This is the visible skin of a desk lamp's round foot. It hides an iron ballast and is clamped between that ballast and the lamp's column. Heights are from the desk, radii from the column's axis.

- Column: flat foot 56 mm across, seated at 61.5 mm.
- Ballast: radius 82 mm from 4 to 27 mm high, 67 mm at 31.5 mm, then a boss of 15 to 17 mm radius that supports the shell under the column. The boss is cut to suit. At the back, a channel 20 mm wide through the ballast's edge lets the cord in.
- An M10 tube passes up the axis, and a 4 mm dowel 10.5 mm behind it.
- A 170 mm cover disc goes in from below. The lamp rests on a pad under it, so the shell must stay off the desk.
- Cord: leaves at the back, 18 mm up, in a snap bushing for a 10 mm hole and a wall of up to 1.3 mm.
- Clamping force 3,000 N.
- Within a 200 mm circle, no sharp edge in reach, polishable brass look.
- 3,000 a year.

The skin carries no bending as long as it is pinched between column and boss, so it can be thin. I use 0.8 mm C260 brass, which polishes without showing another metal. At 3,000 a year it is spun over a former. That asks for a profile that opens steadily from the crown to the rim with no undercut, so the dome, bead and shoulder step outward all the way to 180 mm.

The crown is flat to a radius of about 26 mm, with a 10.5 mm hole for the tube and a 4.2 mm hole for the dowel. 3,000 N over the boss's face of about 620 mm2 is only 5 MPa.

The rim is turned under by 3 mm, so that fingers at its side meet a bend and not a cut edge. But the turn slopes down by 0.5 mm toward its end, so the cut edge is the lowest point of the shell, and fingers that lift the lamp by its foot bear on it. Square corners there would miss the call for no sharp edge, so both are rounded to 0.3 mm after trimming, before the rim is turned. It leaves an opening of about 174 mm for the 170 mm cover and stands 1 mm off the desk. The wall slopes by about 9 degrees at the cord, and the 10 mm hole is drilled square to it so that the bushing seats evenly.

The part in CadQuery (millimetres):

```python
"""Base shell."""

import cadquery as cq

TUBE_HOLE = 10.5
BASE_D, BASE_TOP, RIM_Z = 180, 61.5, 1
SHEET, RIM_TURN = 0.8, 3  # the rim is turned under, so that fingers at its side meet no cut edge
RIM_ROUND = 0.3  # on both corners of the cut edge, which fingers meet from below
SHELL = [(TUBE_HOLE / 2, BASE_TOP), (27.5, BASE_TOP), (53.8, 43, 46), (56.8, 42.6), (57.6, 39.8), (84.6, 28.6, 70), (87.2, 11.6), (BASE_D / 2, 10.2), (BASE_D / 2, RIM_Z + 0.5), (BASE_D / 2 - RIM_TURN, RIM_Z)]
SHELL_BENDS = [10, 0.8, 1.8, 0.8, 5, 0.8, 2, 2]  # from the top; bead and rim band have no undercut grooves
CORD_HOLE = 10
CORD_R = 86.2
CORD_Z = 18
CORD_DIP = 9
PIN_Y = 10.5
PIN_HOLE = 4.2


def shell_line():
    """The outside of the base shell, closed along the axis and below the rim."""
    line = cq.Workplane("XZ").moveTo(0, BASE_TOP)
    for r, z, *arc in SHELL[1:-1]:
        line = line.radiusArc((r, z), arc[0]) if arc else line.lineTo(r, z)
    # the turned rim runs on past its end, which is trimmed later
    line = line.lineTo(BASE_D / 2 - 2 * RIM_TURN, RIM_Z - 0.5).lineTo(0, RIM_Z - 0.5).close()

    face = cq.Face.makeFromWires(line.val())
    for (r, z, *_), radius in zip(SHELL[1:-1], SHELL_BENDS):
        corner = cq.Vector(r, 0, z)
        vertex = min(face.Vertices(), key=lambda v: (v.Center() - corner).Length)
        face = face.fillet2D(radius, [vertex])
    return face.outerWire()


def turned(wires):
    """A solid of revolution about Z from wires in the XZ plane."""
    return cq.Workplane("XZ").newObject(wires).toPending().revolve(360, (0, 0), (0, 1))


outside = shell_line()
shell = turned([outside]).cut(turned(outside.offset2D(-SHEET)))

# open underside, with the sheet cut square at the end of the turned rim
rim_r = BASE_D / 2 - RIM_TURN
underside = (
    cq.Workplane("XZ")
    .polyline([
        (0, RIM_Z - RIM_TURN),
        (rim_r + 0.5, RIM_Z - RIM_TURN),
        (rim_r - 0.5, RIM_Z + RIM_TURN),
        (0, RIM_Z + RIM_TURN),
    ])
    .close()
    .revolve(360, (0, 0), (0, 1))
)
shell = shell.cut(underside)

# round both corners of the cut edge
cut_edge = shell.faces(cq.NearestToPointSelector((0, 0, RIM_Z + SHEET / 2)))
shell = cut_edge.edges("%CIRCLE").fillet(RIM_ROUND)

# centre hole and pin hole
tube_hole = cq.Workplane("XY").circle(TUBE_HOLE / 2).extrude(BASE_TOP + 1)
pin_hole = cq.Workplane("XY").center(0, PIN_Y).circle(PIN_HOLE / 2).extrude(BASE_TOP + 1)
shell = shell.cut(tube_hole).cut(pin_hole)

cord_hole = (
    cq.Workplane("XY")
    .cylinder(6, CORD_HOLE / 2)
    .rotate((0, 0, 0), (1, 0, 0), CORD_DIP - 90)
    .translate((0, CORD_R, CORD_Z))
)
result = shell.cut(cord_hole)
```
